Leads from lamps and sensors inside a robot's head leave through its flat top plate. Pupils tug at them, and the pull must not reach the solder joints. We want a part on top of that plate for the leads to bend over: most come up in front of it, and all go down behind it.

The plate has three cable slots in a row across the head, each 17 mm long fore and aft. Measured sideways from the middle, they run from -27 to -6, -3 to 3 and 6 to 27 mm. Two split-pin fasteners with 3 mm shanks and 8 mm heads sit at ±31.5 mm, on the slots' centre line. The thickest lead is 2.4 mm across and has to pass both in front and behind. When the head is near level or looks down, a horn of the nod servo's upright moves fore and aft inside the slot that runs from 6 to 27 mm. It takes up 20.2 to 23.2 mm, rises to within 1 mm of the plate's top, and would catch a lead there.

A hand may press on the part with 50 N, right over a slot. Annual need: 1,500.

The leads need a bar across all three slots, held at its ends. A flat strip of 3 mm birch plywood, laser cut, is enough.

It is 7 mm wide. Centred on slots 17 mm long, that leaves 5 mm open in front and 5 mm behind, twice the thickest lead. In the slot with the horn, the leads keep to the 14 mm between 6 and 20 mm. A lead that comes up in front makes two sharp bends round the strip, half a turn in all. With a coefficient of friction of about 0.3, that takes 1 - e^(-0.3 x 3.14) = 61% of a tug, and the rest reaches the solder joints. A lead that comes over the plate from the front makes only one bend, and loses less. So laying the leads over the strip is not enough: each must go one full turn more round it, with its two passes bound together on top by a twist tie, and a little slack left towards its lamp or sensor.

The widest slot leaves 21 mm unsupported. With 50 N in the middle, and no help counted from the neighbouring spans, the moment is 50 x 21 / 4 = 262 N mm and the stress 262 / (7 x 3² / 6) = 25 MPa. The face grain therefore runs along the strip, where plywood is strongest.

The ends widen to 8 mm circles round 3 mm holes, 63 mm apart. That leaves 2.5 mm of wood round each shank and matches the fasteners' heads.

The part in FreeCAD (millimetres):

```python
"""Crown strap. The head's leads are wound round it, bound, and go down the slots behind it, which takes their pull off the lamps and sensors."""

import math

import FreeCAD as App
import Part
from FreeCAD import Vector

T = 3
BRAD_HOLE = 3
CLAMP_SPAN = 63
CLAMP_W = 7


def both(x, y):
    return (-x, y), (x, y)


span = CLAMP_SPAN
width = CLAMP_W
end = CLAMP_W + 1

# The straight sides meet the round ends at x = +-neck
neck = span / 2 - math.sqrt((end / 2) ** 2 - (width / 2) ** 2)
tip = span / 2 + end / 2

a = Vector(-neck, -width / 2, 0)
b = Vector(neck, -width / 2, 0)
c = Vector(neck, width / 2, 0)
d = Vector(-neck, width / 2, 0)

outline = Part.Wire([
    Part.LineSegment(a, b).toShape(),
    Part.Arc(b, Vector(tip, 0, 0), c).toShape(),
    Part.LineSegment(c, d).toShape(),
    Part.Arc(d, Vector(-tip, 0, 0), a).toShape(),
])
part = Part.Face(outline).extrude(Vector(0, 0, T))

for x, y in both(span / 2, 0):
    part = part.cut(Part.makeCylinder(BRAD_HOLE / 2, T + 2, Vector(x, y, -1)))

result = part
Part.show(result)
```
